In a robot's wrist joint, this part joins the fixed gear ring to the inner ring of the main bearing. Distances run from the gear ring's seat toward the wrist's middle.
- Gear ring: 70 mm outside, to be centred; twelve M3 screws on a 62 mm circle; two 3 mm dowels on the same circle, midway between screws, entering 2.5 mm; the joint must hold grease
- Crossed roller bearing 60 x 76 x 8, from 5.5 to 13.5
- Lock ring M55 x 0.75, entering 5 mm from the bearing's far face, clamps the bearing
- Grease seal 70 x 78 x 4, from 0.7 to 4.7, runs on this part
- A flexible gear cup, 50.5 mm across, turns inside
- A snap ring, 72 mm inside when closed, must pass over the whole part
- Load: 1 kN radial at the bearing
- 400 a year

Gear and bearing must run true to each other, so one turned C45 ring holds both seats. The bearing's seat and the seal's land are ground, and the land is hardened.

The bearing seat is 60.01 mm, a light press. It ends 0.3 mm short of the bearing's far face, so the lock ring clamps the bearing and not the carrier. The M55 thread lies inside that seat.

The seal runs on a 70 mm land. A thin rim, 71.8 mm outside and 2 mm high, centres the gear ring and still lets the 72 mm snap ring pass. The bore is 53 mm and clears the cup by more than 1 mm.

The M3 threads go right through 5.5 mm of steel. Where they come out they would cut into the bearing seat, so the shaft is relieved there to 58.6 mm. A rebate 0.75 mm deep takes a 1 mm O-ring against the gear ring.

The model, in CadQuery:

```python
"""Bend carrier, drawn about z. The wrist's middle is z = 0 and the gear ring's seat z = 38, so the brief's distances run down from there."""

import cadquery as cq

LEAD = 0.5
TIGHT = 0.01
FLOAT = 0.3
# strain wave reducer, short cup component set 20, 50 to 1, 24 N m mean, 39 peak
CUP_20_OD, CUP_20_WIDTH = 70, 6
CUP_20_PCD, CUP_20_SCREWS, CUP_20_SCREW = 62, 12, 3
SQUEEZE = 0.75
BEND_SEAL_DEPTH, BEND_SEAL_GAP = 2.7, 4
TRACK_T = 0.5
WRIST_HALF = 40
BEND_FACE = WRIST_HALF + BEND_SEAL_GAP + TRACK_T
BEND_ROLLER_BORE, BEND_ROLLER_WIDTH = 60, 8
BEND_ROLLER_Y = 24.5
BEND_LIP_BORE, BEND_LIP_WIDTH = 70, 4
BEND_RING = (54, 1)
BEND_ISLAND = 50
BEND_SPOT = 47.5
BEND_PIN_L = 12
BEND_RIM = 71.8
LOCK_THREAD = 55
LOCK_L = 5
LOCK_RELIEF = 1.5


def ream(places, d, depth):
    """A blind reamed hole, drilled 1.5 deeper."""
    pilot = places.circle(round(d - 0.2, 1) / 2).extrude(-depth - 1.5)
    return places.circle(d / 2).extrude(-depth).union(pilot)


def ring_room(ring):
    """Diameter and depth of the rebate for an O-ring that is squeezed between two flat faces."""
    return ring[0] + 2 * ring[1] + 0.2, SQUEEZE * ring[1]


def spline_pins(pcd, screws, z):
    """Places of the two dowels, midway between screws, that clock the circular spline (the gear ring)."""
    return cq.Workplane("XY", origin=(0, 0, z)).polarArray(pcd / 2, 180 / screws, 360, 2)


BEND_WAVE_Y = BEND_FACE - TRACK_T
BEND_SPLINE_Y = BEND_WAVE_Y - CUP_20_WIDTH
BEND_PIN_Y = BEND_SPOT - BEND_PIN_L
BEND_LIP_Y = WRIST_HALF - BEND_SEAL_DEPTH - BEND_LIP_WIDTH
BEND_LAND, BEND_RELIEF = (BEND_LIP_Y, BEND_SPLINE_Y - 1), (58.6, 1.5)  # the relief lets the tap through
LOCK_END = BEND_ROLLER_Y + LOCK_L + FLOAT


def make_bend_carrier():
    """Its rim centres the circular spline on the roller bearing, and the grease seal runs on its hardened land."""
    seat, top = BEND_ROLLER_BORE + TIGHT, BEND_ROLLER_Y + BEND_ROLLER_WIDTH
    rebate, deep = ring_room(BEND_RING)
    relief, wide = BEND_RELIEF
    inside = BEND_ISLAND + 3
    low, rim_top = BEND_ROLLER_Y + FLOAT, BEND_SPLINE_Y + 2

    # half section, through (diameter, station)
    profile = [
        (inside, LOCK_END + LOCK_RELIEF),
        (LOCK_THREAD + 0.2, LOCK_END + LOCK_RELIEF),
        (LOCK_THREAD + 0.2, LOCK_END),
        (LOCK_THREAD, LOCK_END),
        (LOCK_THREAD, low),
        (seat - 2 * LEAD, low),
        (seat, low + LEAD),
        (seat, top - wide),
        (relief, top - wide),
        (relief, top),
        (BEND_ROLLER_BORE + 6, top),
        (BEND_ROLLER_BORE + 6, BEND_LAND[0]),
        (BEND_LIP_BORE - 2 * LEAD, BEND_LAND[0]),
        (BEND_LIP_BORE, BEND_LAND[0] + LEAD),
        (BEND_LIP_BORE, BEND_LAND[1]),
        (BEND_RIM, BEND_SPLINE_Y - 0.2),
        (BEND_RIM, rim_top - 0.4),
        (BEND_RIM - 2 * 0.4, rim_top),
        (CUP_20_OD + 2 * 0.2, rim_top),
        (CUP_20_OD, rim_top - 0.2),
        (CUP_20_OD, BEND_SPLINE_Y),
        (rebate, BEND_SPLINE_Y),
        (rebate, BEND_SPLINE_Y - deep),
        (inside, BEND_SPLINE_Y - deep),
    ]
    carrier = (
        cq.Workplane("XZ")
        .polyline([(d / 2, z) for d, z in profile])
        .close()
        .revolve(360, (0, 0), (0, 1))
    )
    screws = (
        cq.Workplane("XY", origin=(0, 0, BEND_SPLINE_Y))
        .polarArray(CUP_20_PCD / 2, 0, 360, CUP_20_SCREWS)
        .circle(CUP_20_SCREW / 2)
        .extrude(top - BEND_SPLINE_Y)
    )
    pins = ream(
        spline_pins(CUP_20_PCD, CUP_20_SCREWS, BEND_SPLINE_Y),
        CUP_20_SCREW + TIGHT,
        BEND_SPLINE_Y - BEND_PIN_Y,
    )
    return carrier.cut(screws).cut(pins)


result = make_bend_carrier()
```
